A robot backs onto its dock to charge. Two strips on its tail meet the dock's sprung contacts, one for each pole.

- The strips lie level, 99 and 116 mm above the floor, on an insulator whose face is 1.5 mm inside the steel wall's outer face.
- The wall's window is 86 mm wide and runs from 91 to 124 mm above the floor. The poles must stay at least 3 mm from the steel.
- M3 × 10 screws come from behind through the 6 mm insulator, 28 mm to each side of the middle. They also clamp the charger's leads, each on a brass sleeve, 4.5 mm outside and 6 mm long, that passes through the insulator to the strip's back.
- The robot may arrive 25 mm off centre.
- The strips must stand proud of the wall by 2 to 10 mm.
- 5 A at 38.4 V; wiped at every docking, and within reach of hands.

Copper carries 5 A here without warming, and at 5 mm thick it has plenty to lose to wear. The strip is laser cut and then tumbled, which takes the sharp edges off for hands and for the sliding contacts.

It is 78 mm long, so a contact 25 mm off centre still lands 14 mm from the end. At 9 mm high the two strips leave 8 mm between the poles, 3.5 mm to the window's edge above and below, and 4 mm at the ends.

On the insulator it stands 3.5 mm proud of the wall. The two holes are tapped M3 right through. The screws reach up to 4 mm into them and end at least 1 mm below the face, so the contacts don't touch a screw.

CAD program (build123d, mm):

```python
"""Charging strip. Origin in the middle of its back, on the insulator's face; x runs along the strip, z points out to the dock."""

from build123d import *

STRIP_T = 5
X, Y, Z = Vector(1, 0, 0), Vector(0, 1, 0), Vector(0, 0, 1)
SIDES, ON_END = (1, -1), (Align.CENTER, Align.CENTER, Align.MIN)


def at(point, way=Z, across=None):
    """A place with its z along way."""
    way = Vector(way)
    return Plane(point, across or (Y if abs(way.X) > 0.9 else X - way * way.X), way).location


def bore(spots, d, depth, above=0):
    with Locations(*[spot * Pos(0, 0, -depth) for spot in spots]):
        Cylinder(d / 2, depth + above, align=ON_END, mode=Mode.SUBTRACT)


def outline(points, radii=0):
    """A polygon with a radius for all corners, or one for each."""
    radii = radii if isinstance(radii, (list, tuple)) else [radii] * len(points)
    with BuildSketch() as shape:
        Polygon(*points, align=None)
        for point, radius in zip(points, radii):
            if radius:
                fillet(shape.vertices().sort_by_distance((*point, 0))[0], radius)
    return shape.sketch


def window(u, v, radius=0):
    return outline([(u[0], v[0]), (u[1], v[0]), (u[1], v[1]), (u[0], v[1])], radius)


def prism(shape, axis, start, end, mode=Mode.ADD):
    """Extrudes a sketch along X (it lies in y, z), Y (x, z) or Z (x, y)."""
    plane = Plane.YZ if axis == X else Plane.XZ if axis == Y else Plane.XY
    extrude(Pos(axis * start) * (plane * shape), end - start, dir=axis, mode=mode)


with BuildPart() as strip:
    prism(window((-39, 39), (-4.5, 4.5), 2), Z, 0, STRIP_T)
    bore([at((s * 28, 0, STRIP_T)) for s in SIDES], 3, STRIP_T)

result = strip.part
```
